The end faces of a parking tower are braced by crossed diagonals, each tightened by one turnbuckle 440 mm long with 20 mm weld-on ends. This part is the lower length of a diagonal, from the foot gusset to the turnbuckle; another length goes on to the top gusset. Node to node, the diagonals measure 6,735 to 7,108 mm in different storeys and rise at 27 to 32 degrees. The gusset is an upright plate 100 mm high that reaches 45 mm past its node toward the middle. A storm pulls with 47 kN. Stock and saw stop at 6 m. It stands in the rain, and 800 are needed a year.

No diagonal fits in one 6 m bar, so each has two lengths anyway, and the turnbuckle joins them. I keep this lower length the same in every storey, 2,200 mm, and let the upper one take up the differences. With 30 mm of lap beyond each node, the longest upper length is 7,108 + 60 - 2,200 - 440 = 4,528 mm, still inside the saw's limit. One part then covers all 800.

It is plain 20 mm round bar in S235, sawn square and painted after welding. The storm gives 47,000 / 314 = 150 MPa, against a yield of 225 at this thickness. The diameter matches the turnbuckle's ends, so the butt weld has no step. But on a square end, a weld that bites 3 mm deep all round would hold on only 160 mm², at 47,000 / 160 = 293 MPa, which is past yield. So the end at the turnbuckle is ground from two opposite sides, 30 degrees off square, to an edge 2 mm thick across the middle. The joint is welded right through: one side is filled, the root is ground out to sound metal from the other, and then that side is filled too. The turnbuckle is bought, so the welding shop grinds the same bevel on both its ends first, and I ask the upper length's designer for it at that bar's lower end. At the foot the bar starts 30 mm beyond the node and lies flat on the gusset for about 80 mm, which can be welded along both sides. No flattening, drilling or threading is needed.

The model, in CadQuery:

```python
"""Short brace rod."""

import math

import cadquery as cq

BRACE_D = 20
SHORT_ROD = 2200
WELD_EDGE, WELD_BEVEL = 2, 30  # thickness left across the middle, and degrees off square

length = SHORT_ROD

result = cq.Workplane("YZ").circle(BRACE_D / 2).extrude(length / 2, both=True)

bevel_run = BRACE_D * math.tan(math.radians(WELD_BEVEL))
for s in (-1, 1):  # the turnbuckle's end, ground from two sides for a weld right through
    bevel = (
        cq.Workplane("XZ")
        .polyline([
            (length / 2, s * WELD_EDGE / 2),
            (length / 2, s * (WELD_EDGE / 2 + BRACE_D)),
            (length / 2 - bevel_run, s * (WELD_EDGE / 2 + BRACE_D)),
        ])
        .close()
        .extrude(BRACE_D, both=True)
    )
    result = result.cut(bevel)
```
